A cap closes the after end of an oil-filled aluminium case and carries the shaft between a sea-driven impeller and an oil pump. Datum is the case's end face: 152.4 mm outside, a 128 mm seat 36 deep, six M5 threads on a 140 mm circle. The pump's face lies 24 ahead; it is 80 x 64 mm with a 42 mm spigot 5 long and two M6 screws at ±32 along its longer side. Two 6004 bearings (42 mm outside, 12 wide) sit 12 to 24 and 62 to 74 behind the datum. Two 25 x 40 x 7 shaft seals follow, and the impeller's hub begins at 96. Water drags the impeller aft with up to 1.2 kN. The oil is slightly above sea pressure and must reach the bearings. The outside is in sea water and needs an M8 zinc rod. Five a year.

Bearings and case spigot must share one axis, so the cap is turned from bar with both bearing seats and the spigot cut in one chucking. Aluminium 6061 matches the case, which avoids a galvanic pair, and is hard anodised against the sea. The anodising insulates, so it is masked under the zinc rod and under the heads of the case screws; cap, case and zinc are then one conductor.

A 14 mm flange takes the case screws. Ahead of it, a 24 mm spigot carries the O-ring and ends at the pump's face. Behind it, a 60 mm nose leaves 9 mm of wall round the bearings and ends 4 mm short of the impeller.

The 42 mm bore stops at a shoulder 3.5 mm thick, which takes the drag through the rear bearing: 1.2 kN over π × 42 × 3.5 = 462 mm² is under 3 MPa. A circlip groove holds the front bearing. Behind the shoulder, a 40 mm bore takes both seals.

A slot 8 mm wide, 90 long and 9 deep crosses the pump's face. It runs out past the pump's 64 mm width and goes 4 mm deeper than its spigot, so oil gets in to the bearings.

CAD program (CadQuery, mm):

```python
"""Rear cap. It carries the pump, both bearings and both shaft seals. A slot under the pump lets the oil, a little over sea pressure, in to them.
z runs aft, and the case's end face lies at z = 400."""

import cadquery as cq

PITCH = {3: 0.5, 4: 0.7, 5: 0.8, 6: 1, 8: 1.25, 10: 1.5, 12: 1.75}
CLEAR = {3: 3.4, 4: 4.5, 5: 5.5, 6: 6.6, 8: 9, 10: 11}
RUN_OUT = 3  # pitches of drilled hole under a blind thread
PUMP_TAP = 18
ANODE_TAP = 12
CASE_D = 152.4
CASE_SEAT = 128
CASE_PCD = 140
CASE_END = 400
AFT_FLANGE = 14
AFT_SPIGOT = 24
AFT_ANODE_AT = (50, 0)
OIL_WAY, OIL_WAY_LONG, OIL_WAY_DEEP = 8, 90, 9
NOSE_D, NOSE_END, BEARING_D, BEARING_W, FORE_BEARING_AT, AFT_BEARING_AT = 60, 492, 42, 12, 412, 462  # 6004
SEAL_D = 40
SEAL_W = 7
CLIP_GROOVE = 44.5
CLIP_SLOT = 1.85
SEALS_AT = NOSE_END - SEAL_W - 0.5
PUMP_AT = CASE_END - AFT_SPIGOT
PUMP_BOLT_X = 32


def half_section(*corners):
    """The half section of a turned piece from corners (radius, z); a third number chamfers that corner."""
    points = []
    for before, here, after in zip(corners[-1:] + corners[:-1], corners, corners[1:] + corners[:1]):
        at = cq.Vector(*here[:2])
        points += [at + (cq.Vector(*other[:2]) - at).normalized() * here[2] for other in (before, after)] if len(here) > 2 else [at]
    return cq.Workplane("XZ").polyline(points).close()


def groove(radius, floor, start, end):
    """Corners of a square groove, in the order in which a half section meets them."""
    return (radius, start), (floor, start), (floor, end), (radius, end)


def tapped(d, depth):
    """A blind thread with its drilled run-out."""
    drill = round(d - PITCH[d], 1)
    end = depth + RUN_OUT * PITCH[d]
    return half_section(
        (0, 0), (d / 2, 0), (d / 2, -depth), (drill / 2, -depth), (drill / 2, -end), (0, -end - 0.3 * drill)
    ).revolve(360, (0, 0), (0, 1))


AFT_RING_AT = CASE_END - 10
CASE_RING_FLOOR = 123.2
RING_SLOT = 4

spigot, back, shoulder, clip = CASE_SEAT / 2 - 0.04, CASE_END + AFT_FLANGE, AFT_BEARING_AT + BEARING_W, FORE_BEARING_AT - CLIP_SLOT

cap = half_section(
    (BEARING_D / 2, PUMP_AT, 1), (spigot, PUMP_AT, 1),
    *groove(spigot, CASE_RING_FLOOR / 2, AFT_RING_AT, AFT_RING_AT + RING_SLOT),
    (spigot, CASE_END), (CASE_D / 2, CASE_END), (CASE_D / 2, back, 1), (NOSE_D / 2, back, 4),
    (NOSE_D / 2, NOSE_END, 2), (SEAL_D / 2, NOSE_END, 0.8), (SEAL_D / 2, SEALS_AT - SEAL_W), (15, SEALS_AT - SEAL_W),
    (15, shoulder), (BEARING_D / 2, shoulder),
    *groove(BEARING_D / 2, CLIP_GROOVE / 2, FORE_BEARING_AT, clip),
).revolve(360, (0, 0), (0, 1))

case_screws = (
    cq.Workplane("XY", origin=(0, 0, back))
    .polarArray(CASE_PCD / 2, 30, 360, 6)
    .circle(CLEAR[5] / 2)
    .extrude(-AFT_FLANGE)
)
cap = cap.cut(case_screws)

pump_tap = tapped(6, PUMP_TAP).rotate((0, 0, 0), (1, 0, 0), 180)
for s in (-1, 1):
    cap = cap.cut(pump_tap.translate((s * PUMP_BOLT_X, 0, PUMP_AT)))

cap = cap.cut(tapped(8, ANODE_TAP).translate((*AFT_ANODE_AT, back)))

oil_way = cq.Workplane("XY", origin=(0, 0, PUMP_AT)).slot2D(OIL_WAY_LONG, OIL_WAY, 90).extrude(OIL_WAY_DEEP)
cap = cap.cut(oil_way)

result = cap
```
